- Job: joins motor, reducer and wrist casting on a robot's vertical tool axis.
- Datum: the underside of the wrist's floor, 108 mm across, with an 82 mm H7 bore and four M5 threads on a 95 circle, at 45°.
- Motor, above: face 17 mm over the datum, pilot 50 × 3, four M4 screws on a 70 circle, at 45°. Its corners reach 40.4 mm from the axis. It should come out downward with this part.
- Reducer, below: seat 12 mm under the datum, flange 100, pilot 72 × 5, eight M4 screws on an 89 circle, from 22.5°.
- A 25 mm hub turns between them; its 25 × 40 × 7 seal keeps grease from the motor.
- The two pilots must share an axis within a 0.03 mm zone.
- A mark must show the tool's zero at the rear.
- Peak torque 137 N m. 300 a year.

Since the motor has to leave downward, everything above the datum must pass the 82 mm bore. The motor does, at 80.8 mm across corners, so the adapter is a spigot of 81.96 with a flange of 108 × 12 below.

Its M5 screws lie partly under the reducer's flange. Their heads are therefore sunk 5.5 deep. They hold 4 × 6.5 kN × 0.12 × 0.0475 m = 148 N m by friction, a little above the peak. The reducer's eight M4 threads lie between them and go right through the flange.

From above come the 50 mm motor seat, 4 deep, and the 40 mm seal seat. From below comes the 72 mm seat, 6 deep. A hole of 35 clears the hub.

I turn it from 6061: light at the arm's end, and easily held to H7. It takes two chuckings, so the second must be set up from the first bore. A 4 mm notch in the rim marks zero.

CAD program (build123d, mm):

```python
"""Motor adapter. z looks up and x forward; the origin is on the tool axis, 15 mm above the datum."""

import math
from collections import namedtuple
from functools import cache
from build123d import *

LEAD_IN = 0.6  # chamfer at the mouth of each seat
PLAY = 0.04
DRILL_POINT, JIG_DRILL_POINT = 140, 118
PITCH = {3: 0.5, 4: 0.7, 5: 0.8, 6: 1, 8: 1.25, 10: 1.5, 12: 1.75, 14: 2}
TAP_DRILL = {3: 2.5, 4: 3.3, 5: 4.2, 6: 5, 8: 6.8, 10: 8.5, 12: 10.2, 14: 12}
CLEAR = {3: 3.4, 4: 4.5, 5: 5.5, 6: 6.6, 8: 9, 10: 11, 12: 13.5, 14: 15.5}  # ISO 273, medium
SEAL_W = 7
ZERO_NOTCH = 4
UP = (0, 0, 1)
DOWN = (0, 0, -1)
LEFT = (0, 1, 0)
FRONT = (1, 0, 0)
Servo = namedtuple("Servo", "frame pilot pilot_h circle screw shaft shaft_l key key_l flange_t body_l cap cap_l rotor stack bearing")
WRIST_SERVO = Servo(60, 50, 3, 70, 4, 14, 30, 5, 16, 8, 110, 56, 25, 30, 45, (15, 32, 9))
J4_SEAL = (25, 40)
TUB_Z = -15
ADAPTER_D, ADAPTER_SPIGOT, ADAPTER_CIRCLE, J4_SEAT_Z, J4_MOTOR_Z = 108, 82, 95, -27, 2
Wave = namedtuple("Wave", "flange flange_t circle pilot pilot_h body body_l output output_l out_circle pitch hub")
J4_GEAR = Wave(100, 10, 89, 72, 5, 77, 36, 56, 41, 46, 63.5, J4_SEAL[0])  # the reducer: its lengths count from its seat on this part, at z = -27; its output looks down


def facing(point, out):
    """A place whose z looks along out."""
    ahead = Vector(LEFT if abs(out[0]) > 0.95 else FRONT)
    return Location(Plane(point, ahead - Vector(out) * ahead.dot(Vector(out)), out))


def polar(r, degrees):
    return r * math.cos(math.radians(degrees)), r * math.sin(math.radians(degrees))


def ring(d, count, start=0):
    return [polar(d / 2, start + 360 * k / count) for k in range(count)]


def on_level(points, z, centre=(0, 0)):
    return [(centre[0] + u, centre[1] + v, z) for u, v in points]


def nearest(shapes, *points):
    return [shapes.sort_by_distance(p)[0] for p in points]


def half_section(*points):
    """(radius, z) corners of a round piece."""
    with BuildSketch(Plane.XZ) as section:
        Polygon(*points, align=None)
    return section.sketch


Holes = namedtuple("Holes", "kind d depth out at")


def drilled_depth(holes):
    return holes.depth + (3 * PITCH[holes.d] if holes.kind == "tap" else 1.5)


def cut(*groups):
    """Takes groups of holes out of the part that is being built."""
    for holes in groups:
        r, deep = holes.d / 2, -holes.depth
        wall = [(r, 0), (r, deep), (0, deep)]
        if holes.kind in ("tap", "ream"):
            core, floor = (TAP_DRILL[holes.d] if holes.kind == "tap" else holes.d - 0.2) / 2, -drilled_depth(holes)
            wall = [(r, 0), (r, deep), (core, deep), (core, floor), (0, floor - core / math.tan(math.radians(DRILL_POINT / 2)))]
        if holes.kind == "blind":
            wall[-1] = (0, deep - r / math.tan(math.radians(JIG_DRILL_POINT / 2)))
        above = LEAD_IN * (holes.kind == "plug")  # only for plug holes, of which this part has none
        if holes.kind in ("seat", "ream", "plug"):
            wall = [(r + LEAD_IN + above, above), (r, -LEAD_IN), *wall[1:]]
        with BuildPart(mode=Mode.PRIVATE) as tool:
            revolve(half_section((0, above), *wall), Axis.Z)
        with Locations(*[facing(p, holes.out) for p in holes.at]):
            add(tool.part, mode=Mode.SUBTRACT)


BREAK = 0.5


def chamfered(points, *at, size=BREAK):
    """A half section with the listed corners broken."""
    with BuildSketch(Plane.XZ) as section:
        Polygon(*points, align=None)
        chamfer(nearest(section.vertices(), *[points[k] for k in at]), size)
    return section.sketch


J4_CASE_SEAT = Holes("seat", J4_GEAR.pilot, J4_GEAR.pilot_h + 1, DOWN, [(0, 0, J4_SEAT_Z)])
J4_ROOM = Holes("sink", J4_SEAL[0] + 10, J4_MOTOR_Z - J4_SEAT_Z, DOWN, J4_CASE_SEAT.at)
J4_MOTOR_SEAT = Holes("seat", WRIST_SERVO.pilot, WRIST_SERVO.pilot_h + 1, UP, [(0, 0, J4_MOTOR_Z)])
J4_SEAL_SEAT = Holes("seat", J4_SEAL[1], SEAL_W + 0.5, UP, [(0, 0, J4_MOTOR_Z - J4_MOTOR_SEAT.depth)])
J4_MOTOR_TAPS = Holes("tap", WRIST_SERVO.screw, 10, UP, on_level(ring(WRIST_SERVO.circle, 4, 45), J4_MOTOR_Z))
J4_RING_TAPS = Holes("tap through", 4, TUB_Z - J4_SEAT_Z, DOWN, on_level(ring(J4_GEAR.circle, 8, 22.5), J4_SEAT_Z))
ADAPTER_SINKS = Holes("sink", 9.5, 5.5, DOWN, on_level(ring(ADAPTER_CIRCLE, 4, 45), J4_SEAT_Z))
ADAPTER_BOLTS = Holes("drill", CLEAR[5], TUB_Z - J4_SEAT_Z, DOWN, ADAPTER_SINKS.at)
ADAPTER_NOTCH = Holes("sink", ZERO_NOTCH, TUB_Z - J4_SEAT_Z - 4, DOWN, [(-ADAPTER_D / 2, 0, J4_SEAT_Z)])


@cache
def make_motor_adapter():
    rim, spigot = ADAPTER_D / 2, (ADAPTER_SPIGOT - PLAY) / 2
    with BuildPart() as adapter:
        revolve(chamfered([(0, J4_SEAT_Z), (rim, J4_SEAT_Z), (rim, TUB_Z), (spigot, TUB_Z), (spigot, J4_MOTOR_Z), (0, J4_MOTOR_Z)], 1, 4), Axis.Z)
        cut(J4_CASE_SEAT, J4_ROOM, J4_MOTOR_SEAT, J4_SEAL_SEAT, J4_MOTOR_TAPS, J4_RING_TAPS, ADAPTER_SINKS, ADAPTER_BOLTS, ADAPTER_NOTCH)
    return adapter.part


result = make_motor_adapter()
```
